- Upper plate of the pod that joins a drone's motor to its arm; 80 a year.
- Datum: the motor's axis, with x outward along the arm.
- The motor stands on top: a 44 mm foot and four M4 screws on a 25 mm square. A clip 12 mm across turns on its shaft, which ends 2.5 mm below the foot.
- Two collars on the arm's tube lie below, at x = -210 and -66. Each has two M3 bolts at y = ±14.5.
- A lower plate hangs on seven 7 mm spacers with M3 threads, at (-200, ±26), (-112, ±26), (-42, ±30) and (39.5, 0).
- A speed controller, 92 x 34 mm, is tied on top at x = -159.
- Full thrust is 64 N upward; torque is 1.7 N m.
- Outdoors, with 50 V leads lying against it.

The plate has to carry thrust from the motor back to the first collar, 66 mm away. I rout it from 3 mm phenolic laminate, which also insulates if a lead chafes.

Were it alone, the section through that collar's bolt holes would see 64 N x 66 mm / 88 mm³ = 48 MPa. The lower plate shares the load, so 3 mm is enough.

The outer end is a 45 mm radius round the motor. That leaves 3.8 mm of material outside the last spacer's hole. The sides then taper to 62 mm, which covers the collars and spacers and gives the controller's ties an edge to pull on. The plate ends at x = -218, just past the inner collar.

A 15 mm centre hole clears the turning clip by 1.5 mm all round. Screw holes are 3.4 and 4.5 mm, and the outline's corners have a 5 mm radius.

The model, in build123d:

```python
"""Pod top."""

from functools import cache
from build123d import *

M3_CLEAR, M4_CLEAR = 3.4, 4.5
PLATE = 3
PLATE_CORNER = 5
POD_CLAMP_X = (-210, -66)
CLAMP_BOLT_Y = 14.5
POD_END_R, POD_WIDTH, POD_LENGTH, POD_TAPER_X = 45, 62, 218, -75
POD_STANDOFFS = [(x, side * y) for x, y in [(-200, 26), (-112, 26), (-42, 30)] for side in (-1, 1)] + [(39.5, 0)]
POD_SHAFT_HOLE_D = 15
MOTOR_SQUARE = 25
POD_BOLTS = [(x, side * CLAMP_BOLT_Y) for x in POD_CLAMP_X for side in (-1, 1)]
MOTOR_SCREWS = [(x * MOTOR_SQUARE / 2, y * MOTOR_SQUARE / 2) for x in (-1, 1) for y in (-1, 1)]


def pod_outline():
    tangent = Vector(-POD_END_R, 0).rotate(Axis.Z, -78)
    with BuildSketch() as outline:
        with BuildLine():
            Polyline(tangent, (POD_TAPER_X, POD_WIDTH / 2), (-POD_LENGTH, POD_WIDTH / 2), (-POD_LENGTH, -POD_WIDTH / 2), (POD_TAPER_X, -POD_WIDTH / 2), (tangent.X, -tangent.Y))
            ThreePointArc((tangent.X, -tangent.Y), (POD_END_R, 0), tangent)
        make_face()
        fillet(outline.vertices().filter_by_position(Axis.X, -POD_LENGTH, POD_TAPER_X), PLATE_CORNER)
        with Locations(*POD_STANDOFFS, *POD_BOLTS):
            Circle(M3_CLEAR / 2, mode=Mode.SUBTRACT)
    return outline.sketch


@cache
def make_pod_top():
    with BuildPart() as part:
        extrude(pod_outline(), PLATE, dir=(0, 0, 1))
        Hole(POD_SHAFT_HOLE_D / 2)
        with Locations(*MOTOR_SCREWS):
            Hole(M4_CLEAR / 2)
    return part.part


result = make_pod_top()
```
